- Hangs a servo motor inside a robot's base and lets its belt be tensioned.
- Datum: motor shaft, pointing up; x toward the driven pulley, 85 away.
- Motor, from below: 60 square, 1.7 kg, pilot 50 across, four M4 holes on 70, flange 7 thick.
- Base, above: four ribs with M5 threads at x ±20, y ±36. The fitter works from below.
- Side walls of the base: 98 apart.
- Belt pull: the axis peaks at 204 N m, through a 100:1 reducer of 75% efficiency. That takes 2.72 N m on a pitch radius of 25.5, so 107 N.
- Dry inside; 3,000 a year.

A flat plate does all of this, so it is laser cut from 4 mm S235 and zinc plated. It measures 64 x 84 mm.

The motor's pilot sits in a 50.2 mm hole. Its four screws go up through the motor's flange into M4 threads in the plate, so nobody has to hold nuts above it.

The plate is screwed to the ribs through four slots, which let it move 2.5 mm either way along the belt. The fitter pulls it with a spring gauge and tightens the screws. They stand at y ±36, outside the motor's 30 mm half width, so a key reaches them with the motor in place. Washers spread their load over the slots.

Friction under four M5 screws easily holds 107 N, so there is no tensioning screw.

The model, in CadQuery:

```python
"""A1 motor plate."""

import cadquery as cq

CLEAR = {2.5: 2.9, 3: 3.4, 4: 4.5, 5: 5.5, 8: 9}
A1_SERVO = {"pilot": 50, "pcd": 70, "thread": 4}
A1_PLATE_THICK = 4
A1_POSTS = tuple((x, y) for x in (-20, 20) for y in (-36, 36))  # about the motor
A1_PLATE_SIZE = (64, 84)

result = (
    cq.Workplane("XY")
    .box(*A1_PLATE_SIZE, A1_PLATE_THICK, centered=(True, True, False))
    .edges("|Z")
    .fillet(6)
    # motor pilot
    .faces(">Z")
    .workplane(origin=(0, 0, 0))
    .hole(A1_SERVO["pilot"] + 0.2)
    # post slots
    .faces(">Z")
    .workplane(origin=(0, 0, 0))
    .pushPoints(A1_POSTS)
    .slot2D(5 + CLEAR[5], CLEAR[5])
    .cutThruAll()
    # motor threads
    .faces(">Z")
    .workplane(origin=(0, 0, 0))
    .polarArray(A1_SERVO["pcd"] / 2, 45, 360, 4)
    .hole(A1_SERVO["thread"])
)
```
